A wire feeder rides on top of a welding robot's forearm, mostly behind the elbow. This part joins the two.

Datum: elbow axis and the forearm's middle plane; x forward, mm.

- Forearm: level pads with M8 threads at (230, ±20), (40, −42) and (72, −42). The arm below is 136 wide.
- Feeder: M6 threads at x −240 and 140, y ±95, with screws driven from below. Its case covers x −272 to 170, y ±128, and stands on rails 12 high along y ±95, which leave room for M8 screw heads below it.
- Feeder mass 8 kg, centred at x −50; hoses pull its rear down with 50 N.
- Shocks: take three times these loads.
- Spatter falls on it; 400 a year.

The feeder hangs far behind its support, so bending decides. Its rear feet carry half the weight, 39 N, plus 54 N from the hoses, which pull at the case's rear, 32 mm behind them.

A window of 200 × 130 mm saves 1.6 kg and leaves two rails 47 mm wide. At its front edge the moment is 93 N × 230 mm × 3 = 64 N m, and the 1.9 kg of plate behind that edge adds 8 N m. On 2 × 47 mm of 8 mm plate that is about 72 MPa, easy for mild steel S235. The price is mass: the shelf still weighs 4.8 kg.

The plate is 224 mm wide under the feeder, inside its case. The feet at ±95 mm stand clear of the 136 mm arm, so a key reaches their screws from below. Forward of the feeder the plate narrows to a 76 mm tongue that reaches the front pads.

It is flat, so it is laser cut in one piece, deburred and powder-coated.

The model, in FreeCAD:

```python
"""Feeder shelf. x and y are the brief's; z = 0 is the underside, which lies on the pads, 128 above the elbow axis."""

import FreeCAD as App
import Part
from FreeCAD import Vector

CLEAR = {3: 3.4, 4: 4.5, 5: 5.5, 6: 6.6, 8: 9, 10: 11, 12: 13.5, 20: 22}


def grid(xs, ys):
    return [(x, y) for x in xs for y in ys]


PAD_TAPS = [(230, -20), (230, 20), (40, -42), (72, -42)]
SHELF_T = 8
FEEDER_FEET = grid((-240, 140), (-95, 95))


def round_corners(solid, r):
    """Round the upright edges of a plate with radius r."""
    upright = [e for e in solid.Edges if e.BoundBox.ZLength > SHELF_T / 2]
    return solid.makeFillet(r, upright)


SHELF_OUTLINE = [(-258, -112), (158, -112), (200, -38), (246, -38), (246, 38), (200, 38), (158, 112), (-258, 112)]

points = [Vector(x, y, 0) for x, y in SHELF_OUTLINE]
profile = Part.Face(Part.makePolygon(points + points[:1]))
shelf = round_corners(profile.extrude(Vector(0, 0, SHELF_T)), 10)

window = Part.makeBox(200, 130, SHELF_T, Vector(-110 - 200 / 2, -130 / 2, 0))
cutters = [round_corners(window, 20)]
for at, d in ((PAD_TAPS, 8), (FEEDER_FEET, 6)):
    for x, y in at:
        cutters.append(Part.makeCylinder(CLEAR[d] / 2, SHELF_T + 2, Vector(x, y, -1)))

result = shelf.cut(cutters)
Part.show(result)
```
